Between a small mesh door and a fixed mesh panel stands an upright that the door latches to. Heights are from the lower rail's top edge, widths from the edge beside the door.

- Fits between two 16 mm thick rails, 259.6 mm apart. Each has a round-ended mortise 7.7 mm wide and 15.5 mm deep, from 0.8 to 29.2 mm across, which must be hidden. The upright is glued into both.
- A bolt keeper sits on the front, held by 2.5 x 12 mm screws through its 1.2 mm plate, 6.7 mm across, at heights 230.3 and 249.3 mm.
- A 14 mm thick door stop sits on the back, up to 13.2 mm across and from height 29.8 to 229.8 mm, held by glue and 3.5 x 25 mm screws, 6.7 mm across, at heights 59.8 and 199.8 mm.
- Mesh is stapled to the back from 14.6 mm across outward.
- An animal may push with 50 N at any height.
- Outdoors, 5,000 a year.

A spruce bar of 30 x 16 mm covers the mortises and matches the rails' thickness. At midspan, where there are no holes, 50 N gives 50 × 259.6/4 ÷ (30 × 16²/6) = 2.5 MPa.

Each end has a tenon 15 mm long and 7.5 mm thick. Its edges are cut back by 4 mm, so the shoulders hide the round ends of the mortises and a square-cornered tenon fits without hand work.

The keeper's pilots are 1.7 mm wide and 11.5 mm deep from the front. The stop's are 2.3 mm wide and 11.7 mm deep from the back. Together they exceed the 16 mm thickness, but the nearest pair is 30 mm apart along the grain. The bar is sawn, tenoned and drilled in jigs, then painted. The tenons and the stop's seat are masked, because the glue needs bare wood and a tenon has only 0.1 mm of room on each side.

The model, in FreeCAD:

```python
"""Low mullion, lying down: heights run along x from the lower shoulder, widths along z from the edge beside the door, and the front faces -y."""

import FreeCAD as App
import Part
from FreeCAD import Vector

RAIL_W = 30
FRAME_T = 16
EASE = 1
TENON = 15
TENON_T = 7.5
SHOULDER = 4
RELIEF = 2.75
PILOT = 2.3
FINE_PILOT = 1.7
LATCH_L = 12
SHORT_L = 25
TIP = 0.7
DOOR_H = 254
LEAF_T = 1.2
LEAF_GAP = 0.4
GAP = 2 * LEAF_T + LEAF_GAP
STOP_T = 14
STOP_X = -3
STOP_SCREWS = [(along, -6.5) for along in (-70, 70)]
PLATE_T = 1.2
KEEPER_X = -9.5
LATCH_DOWN = 17
PLATE_HOLES = [(x, z) for x in (7.5, 22.5) for z in (-9.5, 9.5)]
KEEPER_HOLES = [(KEEPER_X, z) for _, z in PLATE_HOLES[:2]]

latch_z = DOOR_H - LATCH_DOWN
length = DOOR_H + 2 * GAP

# The member between its shoulders, x = 0 and x = length
rail = Part.makeBox(length, FRAME_T, RAIL_W, Vector(0, -FRAME_T / 2, 0))
long_edges = [e for e in rail.Edges if abs(e.tangentAt(e.FirstParameter).x) > 0.9]
rail = rail.makeFillet(EASE, long_edges)


# A tenon beyond each shoulder; the corners are relieved for the cutter
def tenon_point(x, z):
    return Vector(length + x, -TENON_T / 2, z)


low_relief = Part.Arc(
    tenon_point(0, SHOULDER),
    tenon_point(RELIEF, SHOULDER + RELIEF),
    tenon_point(2 * RELIEF, SHOULDER),
).toShape()
outer = Part.makePolygon([
    tenon_point(2 * RELIEF, SHOULDER),
    tenon_point(TENON, SHOULDER),
    tenon_point(TENON, RAIL_W - SHOULDER),
    tenon_point(2 * RELIEF, RAIL_W - SHOULDER),
])
high_relief = Part.Arc(
    tenon_point(2 * RELIEF, RAIL_W - SHOULDER),
    tenon_point(RELIEF, RAIL_W - SHOULDER - RELIEF),
    tenon_point(0, RAIL_W - SHOULDER),
).toShape()
root = Part.makeLine(tenon_point(0, RAIL_W - SHOULDER), tenon_point(0, SHOULDER))
profile = Part.Wire([low_relief] + outer.Edges + [high_relief, root])
tenon = Part.Face(profile).extrude(Vector(0, TENON_T, 0))
rail = rail.fuse(tenon).fuse(tenon.mirror(Vector(length / 2, 0, 0), Vector(1, 0, 0)))

# Pilots for the keeper in the front, and for the stop in the back
keeper_pilots = [
    Part.makeCylinder(
        FINE_PILOT / 2,
        LATCH_L - PLATE_T + TIP,
        Vector(GAP + latch_z + z, -FRAME_T / 2, -x - GAP),
        Vector(0, 1, 0),
    )
    for x, z in KEEPER_HOLES
]
stop_pilots = [
    Part.makeCylinder(
        PILOT / 2,
        SHORT_L - STOP_T + TIP,
        Vector(GAP + DOOR_H / 2 + along, FRAME_T / 2, -STOP_X - across - GAP),
        Vector(0, -1, 0),
    )
    for along, across in STOP_SCREWS
]

result = rail.cut(keeper_pilots + stop_pilots).removeSplitter()
Part.show(result)
```
